We need a bumper for one rotor of a toy quadcopter. It keeps walls off the blades over the outer 90°, 45° each side of outward. Datum: the rotor's axis, with z from the floor.

It stands on the flat top of the motor pod at z 70. The pod offers three holes at radius 13.4 mm: two of 2.5 mm at ±45°, at least 3.6 mm deep, and one of 3.8 mm facing outward. Under that one is a 3.7 mm seat with its floor at z 60.3, where a 1.7 mm screw comes up 5.2 mm from below.

The blades reach radius 64 mm. Their undersides lie at about z 82 near the hub and z 88 at the tip. Nothing may reach beyond 96 mm from the axis or above z 105.

A bump puts 6 N on it, straight inward at blade height, and the blades should stay clear. Mass counts, as it flies. Make 800,000 a year.

A wall must meet the guard before the blade, so the rail is an arc of radius 78.8 mm at blade height, 13 mm outside the tips. It is 3 mm wide and 4.2 mm high.

Three spokes leave the pod at z 72 and curve up to the rail, passing about 6 mm under the blade tips. They taper from 3.3 to 2.8 mm wide to save mass. PP lets them bend and spring back. If the middle spoke took all 6 N, its root would see 6 × 16.9 = 101 N mm, or about 8 MPa; the most, about 15 MPa, comes near the blade tips, where the spoke is lower.

The outward peg is 9.7 mm long, and the screw draws it down into its seat. Two short pegs stop the guard from turning. It is injection moulded in one piece, with the parting along the bowl that the rods lie on.

The middle spoke is taller than the other two. At an even 3.5 mm high it could curl up to the blade at an estimated 3.4 N, which misses the 6 N by 2.6 N. So it is 6.5 mm high at the pod and falls to 3.5 mm at the blade tips. The height is added on top, where the blades leave room, and the 6 mm under their tips remains. Its knob is 3 mm taller to match, about 5 mm under the blades. All this costs about 0.26 g.

Over the 48 mm from the knob to the blade tips the spoke's mean height is 5.4 mm, so its second moment of area is about π / 64 × 3.1 × 5.4³ = 24 mm⁴. With PP at 1300 MPa and all 6 N on this spoke, it rises by 101 × 48² / (2 × 1300 × 24) = 3.7 mm at the blade tips and stays about 2.3 mm clear. The sum leaves out the give of the pod, so this still needs a test, with 6 N on a moulded guard that is screwed to its pod.

The part in build123d (millimetres):

```python
"""Guard."""

import math
from build123d import *

DRAFT, LEAD_IN = 1, 0.3
SMALL_PILOT = 1.3
POD_TOP = 70
POST_R = 13.4
POD_JOINT = 62
SPIGOT_H = 1.7
BOSS_D = 3.7
GUARD_R, GUARD_SPAN, GUARD_CORNER = 78.8, 45, 5
GUARD_ROOT, GUARD_RISE, GUARD_FLAT = 71.9, 16.9, 17
RAIL_W, RAIL_H, SPOKE_ROOT_W, SPOKE_W, SPOKE_H = 3, 4.2, 3.3, 2.8, 3.5
CREST, BLADE_R = 3, 64  # extra height of the middle spoke at the pod, which keeps it off the blades in a bump; it ends at their tips
KNOB_D, KNOB_H, PEG_D, PEG_L = 5, 4.1, 2.4, 3.5


def polar(r, turn):
    return (r * math.cos(math.radians(turn)), r * math.sin(math.radians(turn)))


GUARD_PEGS = [polar(POST_R, s * GUARD_SPAN) for s in (1, -1)]


def turned(*points):
    """A body of revolution about z through (r, z) points."""
    with BuildPart() as body:
        with BuildSketch(Plane.XZ):
            with BuildLine():
                Polyline(*points, close=True)
            make_face()
        revolve(axis=Axis.Z)
    return body.part


def drum(d, z0, z1, edge=0.0, lean=DRAFT):
    """A round boss, d across at z0, that narrows toward z1 and has its edge rounded there."""
    r1 = d / 2 - abs(z1 - z0) * math.tan(math.radians(lean))
    with BuildPart() as boss:
        with BuildSketch(Plane.XZ) as half:
            with BuildLine():
                Polyline((0, z0), (d / 2, z0), (r1, z1), (0, z1), close=True)
            make_face()
            if edge:
                fillet(half.vertices().sort_by_distance((r1, z1, 0))[0], edge)
        revolve(axis=Axis.Z)
    return boss.part


def bore(d, mouth, end, lead=LEAD_IN, lean=0.0):
    """A hole of diameter d from its mouth, which has a lead-in, to its end."""
    way = math.copysign(1, end - mouth)
    narrow = abs(end - mouth) * math.tan(math.radians(lean))
    return turned((0, mouth), (d / 2 + lead, mouth), (d / 2, mouth + way * lead), (d / 2 - narrow, end), (0, end))


def guard_level(r):
    """Height of the guard's rods at radius r from the rotor shaft."""
    return GUARD_ROOT + GUARD_RISE * (max(r - GUARD_FLAT, 0) / (GUARD_R - GUARD_FLAT)) ** 2.7


def rod(stations):
    """An oval rod on the guard's bowl, through (x, y, heading, width, height) stations; a sixth value raises only its upper half."""
    sections = []
    for x, y, heading, width, height, *crest in stations:
        points = []
        for k in range(12):
            up, across = polar(1, 30 * k)
            dx, dy = polar(across * width / 2, heading + 90)
            points.append((x + dx, y + dy, guard_level(math.hypot(x + dx, y + dy)) + up * height / 2 + max(up, 0) * sum(crest)))
        top_down, sides = (points[:7], points[6:] + points[:1]), (Vector(points[1]) - points[-1], Vector(points[7]) - points[5])
        sections.append(Wire([Edge.make_spline(top_down[k], [sides[k] * 0.52, sides[1 - k] * 0.52], parameters=list(range(7)), scale=False) for k in (0, 1)]))
    return Solid.make_loft(sections)


def spoke_width(r):
    return SPOKE_ROOT_W + (SPOKE_W - SPOKE_ROOT_W) * (r - POST_R) / (GUARD_R - GUARD_CORNER - POST_R)


def spoke_height(r):
    return min(SPOKE_H * math.hypot(1, guard_level(r + 0.5) - guard_level(r - 0.5)), RAIL_H - 0.3)


def crest_height(r):
    """What the middle spoke has on top of that: most at the pod, nothing from the blade tips outward."""
    return CREST * max(1 - ((r - POST_R) / (BLADE_R - POST_R)) ** 2, 0)


corner = math.degrees(math.asin(GUARD_CORNER / (GUARD_R - GUARD_CORNER)))
bend = (GUARD_R - GUARD_CORNER) * math.cos(math.radians(corner))
centre = Vector(polar(GUARD_R - GUARD_CORNER, corner - GUARD_SPAN))
half = [(*polar(r, -GUARD_SPAN), -GUARD_SPAN, spoke_width(r), spoke_height(r)) for r in (POST_R + 1.6, 23, 33, 43, 52, 60, 66, 70, bend - 1.5)]
for t in (0, 0.25, 0.5, 0.75, 1):
    heading = -GUARD_SPAN + t * (90 + corner)
    at = centre + Vector(polar(GUARD_CORNER, heading - 90))
    half.append((at.X, at.Y, heading, SPOKE_W + t * (RAIL_W - SPOKE_W), spoke_height(bend) + t * (RAIL_H - spoke_height(bend))))
half += [(*polar(GUARD_R, -turn), 90 - turn, RAIL_W, RAIL_H) for turn in (39.5, 37, 33, 27, 20, 12, 4)]
middle = [(r, 0, 0, spoke_width(r), spoke_height(r), crest_height(r)) for r in (POST_R + 1.6, 23, 33, 43, 52, 60, 66, 70)]
middle += [(GUARD_R - back, 0, 0, width, high) for back, width, high in ((5.8, 3, 3.8), (3.4, 3.8, 3.6), (1.6, 5.6, 3.4), (0, 8.6, 3.3))]
with BuildPart() as guard:
    with BuildSketch(Plane.XZ.rotated((0, 0, -GUARD_SPAN))):
        with Locations((POST_R - 0.2, GUARD_ROOT)):
            Circle(SPOKE_H / 2 - 0.25)
    revolve(axis=Axis.Z, revolution_arc=2 * GUARD_SPAN)
    add([Pos(at) * Rot(0, 0, 180) * drum(KNOB_D, POD_TOP, POD_TOP + KNOB_H, 0.7, 0) for at in GUARD_PEGS])
    add(Pos(POST_R, 0) * Rot(0, 0, 180) * drum(KNOB_D, POD_TOP, POD_TOP + KNOB_H + CREST, 0.7, DRAFT / 2))  # takes the tall root of the middle spoke
    add(rod(half + [(x, -y, 180 - heading, w, h) for x, y, heading, w, h in half[::-1]]))
    add(rod(middle))
    add([Pos(at) * drum(PEG_D, POD_TOP, POD_TOP - PEG_L, 0.5, DRAFT / 2) for at in GUARD_PEGS])
    with Locations((POST_R, 0)):  # the long peg that its screw draws down
        add(drum(BOSS_D, POD_TOP, POD_JOINT - SPIGOT_H, 0.2))
        add(bore(SMALL_PILOT, POD_JOINT - SPIGOT_H, POD_TOP - 2, 0.2), mode=Mode.SUBTRACT)

result = guard.part
```
